Needed: 100,000 a year of the piece that insulates the rear of a fan motor's core, holds the winding's two terminals and presses the circuit board down. Heights run rearward from the core's rear face.
- Core: 12 mm high, ring radius 9.2 mm, four teeth 6 mm wide, pole shoes from 16.5 mm out. Behind one side of each shoe is a 1.2 mm square notch, set on edge, 5.2 mm off the tooth's centre line, clockwise as seen from the rear. The core must go in one way up.
- The front insulator reaches 5.6 mm into the slots.
- Coils: 28 turns of 0.65 mm wire a tooth, up to 110 °C.
- Terminals: two 1.1 mm headed pins, opposite each other between teeth, 12.5 mm out, from 0.8 to 7.8 mm. A winding nozzle must get round them.
- Board: 18 mm bore, near face at 5.8 mm.
- Frame: 17 mm boss up to 3 mm from the core, then a 14 mm step up to 0.5 mm from it; a key 2 mm wide, out to radius 10.2 mm and up to 4.2 mm from the core, at 90 degrees to the pins.
- UL 94 V-0.

The pins have to stay put while wire is wrapped on them, so the part is injection moulded round their heads, in a flame-retardant PBT-GF30 rated UL 94 V-0 at 0.8 mm, its thinnest wall. Plain PBT-GF30 is only HB.

Sleeves with walls of 0.8 to 0.9 mm line the slots for 5.6 mm. Cheeks 3.6 mm high hold four layers of wire. A rib beside each tooth enters the core's notch, which blocks the core if it is upside down.

The inner wall continues as a skirt to 5.8 mm and lands on the board just outside its bore. It is cut away over a band 8 mm wide toward the pins, to let the nozzle round. A 2.2 mm slot drops over the frame's key and sets the stator's angle with 0.1 mm play a side.

Each pin stands in a 3.2 mm wide post joined to the inner wall. The post ends at 3.3 mm, leaving 2.5 mm of bare pin before the board, enough for three wraps of wire.

The model, in FreeCAD:

```python
"""Rear insulator: sleeves and cheeks like the front one's, a keyed skirt that presses the board down, two posts for the pins, and ribs for the core's notches.

z = 0 lies on the core's rear face and z runs rearward. STACK_Z, BOARD_Z and PIN_Z are heights in the fan, counted forward from its outlet face.
"""

import FreeCAD as App
import Part
from FreeCAD import Vector
from math import radians, tan

DRAFT = 0.6
BOSS_R = 8.5
KEY_W = 2
KEY_R = 10.2
KEY_PLAY = 0.2
LEAD_ANGLE = 225
COLLAR_D = 14
POLES, SHEETS, SHEET_T, STACK_Z = 4, 24, 0.5, 12
STACK_H = SHEETS * SHEET_T
STATOR_R = 20
YOKE_R = 9.2
TOOTH_W = 6
SHOE_X = 16.5
MARK_Y, MARK = 5.2, 1.2  # a notch behind one side of each shoe: the stack enters the rear insulator one way up only
LINER, LINER_PLAY, LINER_DRAFT, SLEEVE_H, CHEEK_W, CHEEK_H = 0.9, 0.1, 0.5, STACK_H / 2 - 0.4, 14, 3.6
LINER_R, LINER_W, CHEEK_X = YOKE_R + LINER_PLAY + LINER, TOOTH_W + 2 * (LINER_PLAY + LINER), SHOE_X - LINER_PLAY - LINER
PIN_D, PIN_L, PIN_R, PIN_Z, PIN_HEAD_D, PIN_HEAD_H = 1.1, 7, 12.5, 4.2, 1.6, 0.5
POST_D, POST_H, WRAP_ROOM = 3.2, 3.3, 8  # the skirt is open beside each pin, for the winder's nozzle
BOARD_T = 1
BOARD_Z = 5.2
BOARD_ANGLE = LEAD_ANGLE - 90

ORIGIN, Z_AXIS = Vector(0, 0, 0), Vector(0, 0, 1)


def lean(height, angle=DRAFT):
    return height * tan(radians(angle))


def polar_array(shape, start, count):
    return [shape.rotated(ORIGIN, Z_AXIS, start + i * 360 / count) for i in range(count)]


def make_block(length, width, height, taper=0):
    """A block centred on the Z axis; it stands on z = 0, or hangs from it if height is negative."""
    x, y, h = length / 2, width / 2, abs(height)
    slope = lean(h, taper)
    block = Part.makeWedge(-x, 0, -y, -y + slope, -x + slope, x, h, y, y - slope, x - slope)
    return block.rotated(ORIGIN, Vector(1, 0, 0), 90 if height > 0 else -90)


def make_disc(radius, height, taper=0):
    h, direction = abs(height), Vector(0, 0, height)
    if taper == 0:
        return Part.makeCylinder(radius, h, ORIGIN, direction)
    return Part.makeCone(radius, radius - lean(h, taper), h, ORIGIN, direction)


def collar_wall(height):
    """An insulator's inner cheek."""
    slope = lean(height, LINER_DRAFT)
    outside = Part.makeCone(LINER_R, LINER_R - slope, height)
    inside = Part.makeCone(LINER_R - LINER, LINER_R - LINER + slope, height)
    return outside.cut(inside)


def make_cheeks(height, taper=0):
    cheek = make_block(LINER, CHEEK_W, height, taper).translated(Vector(CHEEK_X + LINER / 2, 0, 0))
    return polar_array(cheek, 0, POLES)


def make_cross(radius, length, width, height, taper=0):
    """A disc with four arms."""
    disc = make_disc(radius, height, taper)
    along_x = make_block(length, width, height, taper)
    along_y = make_block(width, length, height, taper)
    return disc.multiFuse([along_x, along_y])


def make_cover(height, taper=0):
    return make_cross(LINER_R, 2 * (CHEEK_X + LINER), LINER_W, height, taper).multiFuse(make_cheeks(height, taper))


def make_front_insulator():
    """z = 0 lies on the stack; the sleeves line the slots, the cheeks hold the coils."""
    iron = make_cross(YOKE_R + LINER_PLAY, 2 * STATOR_R, TOOTH_W + 2 * LINER_PLAY, -SLEEVE_H, -LINER_DRAFT)
    bore = Part.makeCylinder(COLLAR_D / 2 + 0.2, 4 * SLEEVE_H, Vector(0, 0, -2 * SLEEVE_H))
    return (
        make_cover(-SLEEVE_H, LINER_DRAFT)
        .cut(iron)
        .fuse(make_cover(LINER))
        .multiFuse(make_cheeks(CHEEK_H, LINER_DRAFT))
        .cut(bore)
    )


def make_post():
    """A drafted slot along X, from the collar wall to around the pin."""
    radius, slope = POST_D / 2, lean(POST_H)
    start = LINER_R - LINER + radius
    end = Part.makeCone(radius, radius - slope, POST_H, ORIGIN, Z_AXIS, 180)
    inner = end.rotated(ORIGIN, Z_AXIS, 90).translated(Vector(start, 0, 0))
    outer = end.rotated(ORIGIN, Z_AXIS, -90).translated(Vector(PIN_R, 0, 0))
    profile = Part.makePolygon([
        Vector(start, -radius, 0),
        Vector(start, radius, 0),
        Vector(start, radius - slope, POST_H),
        Vector(start, -radius + slope, POST_H),
        Vector(start, -radius, 0),
    ])
    middle = Part.Face(profile).extrude(Vector(PIN_R - start, 0, 0))
    return middle.multiFuse([inner, outer]).removeSplitter()


def pins_in_posts():
    foot = Vector(PIN_R, 0, STACK_Z - PIN_Z - PIN_L)
    pin = Part.makeCylinder(PIN_D / 2, PIN_L, foot)
    head = Part.makeCylinder(PIN_HEAD_D / 2, PIN_HEAD_H, foot)  # the head anchors it in its post
    return polar_array(pin.fuse(head), -BOARD_ANGLE, 2)


height = STACK_Z - BOARD_Z - BOARD_T

wrap_room = Part.makeBox(
    2 * STATOR_R, WRAP_ROOM, height - CHEEK_H, Vector(-STATOR_R, -WRAP_ROOM / 2, CHEEK_H)
).rotated(ORIGIN, Z_AXIS, -BOARD_ANGLE)

key_l, key_w = 2 * (KEY_R - BOSS_R) + KEY_PLAY, KEY_W + KEY_PLAY
key = Part.makeBox(key_l, key_w, height - CHEEK_H, Vector(BOSS_R - key_l / 2, -key_w / 2, CHEEK_H))
upright = [e for e in key.Edges if abs(e.Vertexes[0].Z - e.Vertexes[1].Z) > 1]
key = key.makeFillet(0.6, upright).rotated(ORIGIN, Z_AXIS, -LEAD_ANGLE)

posts = polar_array(make_post(), -BOARD_ANGLE, 2)

mark_x = SHOE_X - 2 * LINER_PLAY
rib = make_block(MARK - LINER_PLAY, MARK - LINER_PLAY, -SLEEVE_H, LINER_DRAFT).rotated(ORIGIN, Z_AXIS, 45)
ribs = [
    rib.translated(Vector(x, y, 0))
    for x, y in [(mark_x, -MARK_Y), (MARK_Y, mark_x), (-mark_x, MARK_Y), (-MARK_Y, -mark_x)]
]

result = (
    make_front_insulator()
    .fuse(collar_wall(height))
    .cut(wrap_room)
    .cut(key)
    .multiFuse(posts)
    .cut(pins_in_posts())
    .multiFuse(ribs)
    .removeSplitter()
)
Part.show(result)
```
